A clear cover is needed over the light slot of a wafer aligner, to keep dust off the lens below.

- Light passes through a slot 94 x 6, centred on x 0.
- It lies on a foam gasket that is 0.7 thick when squeezed and pushes it upward.
- Six metal bushes hold it down, 3 x 2 at 35.5 x 16, centred on x -1.5. Each stands on the metal below the foam and is 3.7 high, with a stem of 4.2 and a collar of 6.2 x 1.5 at the top.
- Bushes and cover must end flush, as wafers pass above.
- Room: 103 x 37.
- It mustn't splinter if a tool falls on it. It is wiped with water.
- 15 to 35 °C, on aluminium.
- 400 a year.

Polycarbonate is clear and doesn't splinter, so I mill the window from PC sheet. The bushes give its thickness: 3.7 high less 0.7 of foam leaves 3 mm for a flush top.

Each hole is 4.5 with a counterbore of 6.5, 1.5 deep. The foam pushes the window up against the collars, and the screws' force goes down the bushes and past the plastic. That matters here, as a countersunk head would wedge polycarbonate open and could crack it.

The holes have 0.15 of play a side. Over 20 degrees the plastic outgrows aluminium by about 0.03 mm between the middle and outer holes, so it can move freely.

An outline of 101 x 31 covers the slot with 3.5 mm to spare at each end, where the foam seals.

The model, in FreeCAD:

```python
"""Window."""

import FreeCAD as App
import Part
from FreeCAD import Vector

OPTIC_X = 53.5
WINDOW_L = 101
WINDOW_W = 31
WINDOW_T = 3
WINDOW_R = 1.5
WINDOW_SCREW_X, WINDOW_SCREWS = 52, (35.5, 16, 3, 2)  # pitches and counts
BUSH_D, BUSH_COLLAR_D, BUSH_COLLAR_H, BUSH_PLAY = 4.2, 6.2, 1.5, 0.3

window = Part.makeBox(WINDOW_L, WINDOW_W, WINDOW_T, Vector(-WINDOW_L / 2, -WINDOW_W / 2, 0))
corners = [e for e in window.Edges if abs(e.CenterOfMass.z - WINDOW_T / 2) < 1e-6]
window = window.makeFillet(WINDOW_R, corners)

pitch_x, pitch_y, count_x, count_y = WINDOW_SCREWS
holes = []
for i in range(count_x):
    for j in range(count_y):
        x = WINDOW_SCREW_X - OPTIC_X + (i - (count_x - 1) / 2) * pitch_x
        y = (j - (count_y - 1) / 2) * pitch_y
        holes.append(Part.makeCylinder((BUSH_D + BUSH_PLAY) / 2, WINDOW_T, Vector(x, y, 0)))
        holes.append(Part.makeCylinder((BUSH_COLLAR_D + BUSH_PLAY) / 2, BUSH_COLLAR_H,
                                       Vector(x, y, WINDOW_T - BUSH_COLLAR_H)))

result = window.cut(holes)
Part.show(result)
```
